A low rack-carrying robot needs an upright frame member on each flank, 400 a year, standing on a base at z 34 and closing cross walls at y −348 and 298 (mm; z from the floor, y rearward from mid-length). It holds two crankshaft housings (62 spigot, four M8 on a 78 circle) at y −276 and 164, z 158, with 7.5 kN each; a rocker axle (40 pilot, four M8 on 62) at y 200, z 80, with 8 kN; two lift guides at y ±86, z 144 (M8 on 32 × 40, two 6 mm dowels 32 apart); and a motor driver (M4 on 70 × 128) at y −172, z 122. An 80 mm square motor, its plugs 55 mm above its axis, passes through at y 0, z 100 and moves 10 mm up and down; a caster sweeps to y −350 below z 90, the deck rests at z 243, and slings hoist the 250 kg robot here.

What must stay in line on one flank sits in one plate, so its bores can be machined together before welding. It is laser-cut S355, 8 mm thick, which gives the M8 screws a thread one diameter long.

The body runs from z 34 to 216. Only two ears, 50 mm wide, rise to the deck at 243; each has a 20 mm hole for a sling. The motor's window is 96 × 133 mm: 8 mm clear at each side, and high enough for the plugs at the top of the swing. A 38 mm chord remains above it.

Reamed dowel holes set the guides, so their screws get 9 mm clearance holes. The lower front corner is cut back 8 mm up to z 90, which widens the gap to the caster from 2 to 10 mm. Three smaller windows and two 6.1 mm holes complete the plate.

The model, in CadQuery:

```python
"""Side wall. Drawn in the robot's y and z; two ears carry the deck."""

from math import asin, cos, degrees, radians, sin
import cadquery as cq

CLEARANCE = 30
STROKE = 60
DECK_Z = 245
DECK_T = 2
BASE_T = 4
WALL_T = 8
FLOOR = CLEARANCE + BASE_T
FRONT_Y = -340
REAR_Y = 290
WALL_TOP = 216
EAR_YS, EAR_W, SLING_D, SLING_Z = (-190, 245), 50, 20, 222  # a sling in the four ears hoists the robot
PIVOT_Y = 200
PIVOT_Z = 80
CASTER_D = 75
AXLE_PILOT = 40
AXLE_CIRCLE = 62
CRANK_R = 60
SHAFT_Z = 158
SEAT_Y = 220
SWING = degrees(asin(STROKE / 2 / CRANK_R))  # each way from level
SEAT_FLOAT = CRANK_R * (1 - cos(radians(SWING)))
SHAFT_YS = [y - CRANK_R + SEAT_FLOAT / 2 for y in (-SEAT_Y, SEAT_Y)]
HOUSING_D = 62
HOUSING_CIRCLE = 78
ROD_HOLE, ROD_DY = 6.1, 9  # a setting rod of 6 through both walls holds each pair of seats upright until the table is on
TABLE_Z = 183
POST_Y = 86
POST_FLANGE_T = 8
GUIDE_H = 62
GUIDE_SCREWS = (32, 40)
GUIDE_DOWEL = 6
GUIDE_Z = TABLE_Z - POST_FLANGE_T
GUIDE_SCREW_Z = GUIDE_Z - GUIDE_H / 2
DRIVER = ((112, 95, 34), (128, 70), (7, 1))
CLEAR = {3: 3.4, 4: 4.5, 5: 5.5, 6: 6.6, 8: 9, 10: 11}


def circle_of(count, d, start=0, about=(0, 0)):
    angles = [radians(start + 360 * k / count) for k in range(count)]
    return [(about[0] + d / 2 * cos(a), about[1] + d / 2 * sin(a)) for a in angles]


def corners(a, b, about=(0, 0)):
    """Four points, or two if b is 0."""
    return [(about[0] + i * a / 2, about[1] + j * b / 2) for i in (-1, 1) for j in ((-1, 1) if b else (0,))]


def window(u0, u1, v0, v1, r=12):
    """A rounded block, WALL_T thick, from u from, u to, v from, v to."""
    return (
        cq.Workplane("XY", origin=(u0, v0, 0))
        .box(u1 - u0, v1 - v0, WALL_T, centered=False)
        .edges("|Z")
        .fillet(r)
    )


WHEEL_DRIVER_YZ = (-172, 122)

wall = cq.Workplane("XY", origin=(FRONT_Y - WALL_T, FLOOR, 0))
part = wall.box(REAR_Y - FRONT_Y + 2 * WALL_T, WALL_TOP - FLOOR, WALL_T, centered=False)
part = part.cut(wall.box(WALL_T, CASTER_D + 15 - FLOOR, WALL_T, centered=False))  # the front caster swivels past here
for y in EAR_YS:
    part = part.union(window(y - EAR_W / 2, y + EAR_W / 2, WALL_TOP - 10, DECK_Z - DECK_T, r=8))
for row in ((-48, 48, 45, 178), (-322, -228, 44, 100), (85, 148, 44, 90), (244, 280, 126, 196)):
    part = part.cut(window(*row))

part = part.faces(">Z").workplane(origin=(0, 0, 0))
part = part.pushPoints([(y, SLING_Z) for y in EAR_YS]).hole(SLING_D)
for y in SHAFT_YS:
    part = part.pushPoints([(y, SHAFT_Z)]).hole(HOUSING_D)
    part = part.pushPoints(circle_of(4, HOUSING_CIRCLE, 45, (y, SHAFT_Z))).hole(8)
part = part.pushPoints(corners(2 * SEAT_Y, 0, (ROD_DY, SHAFT_Z))).hole(ROD_HOLE)
part = part.pushPoints([(PIVOT_Y, PIVOT_Z)]).hole(AXLE_PILOT)
part = part.pushPoints(circle_of(4, AXLE_CIRCLE, 45, (PIVOT_Y, PIVOT_Z))).hole(8)
for y in (-POST_Y, POST_Y):
    part = part.pushPoints(corners(*GUIDE_SCREWS, (y, GUIDE_SCREW_Z))).hole(CLEAR[8])
    part = part.pushPoints(corners(GUIDE_SCREWS[0], 0, (y, GUIDE_SCREW_Z))).hole(GUIDE_DOWEL)
part = part.pushPoints(corners(*DRIVER[1][::-1], WHEEL_DRIVER_YZ)).hole(4)

result = part
```
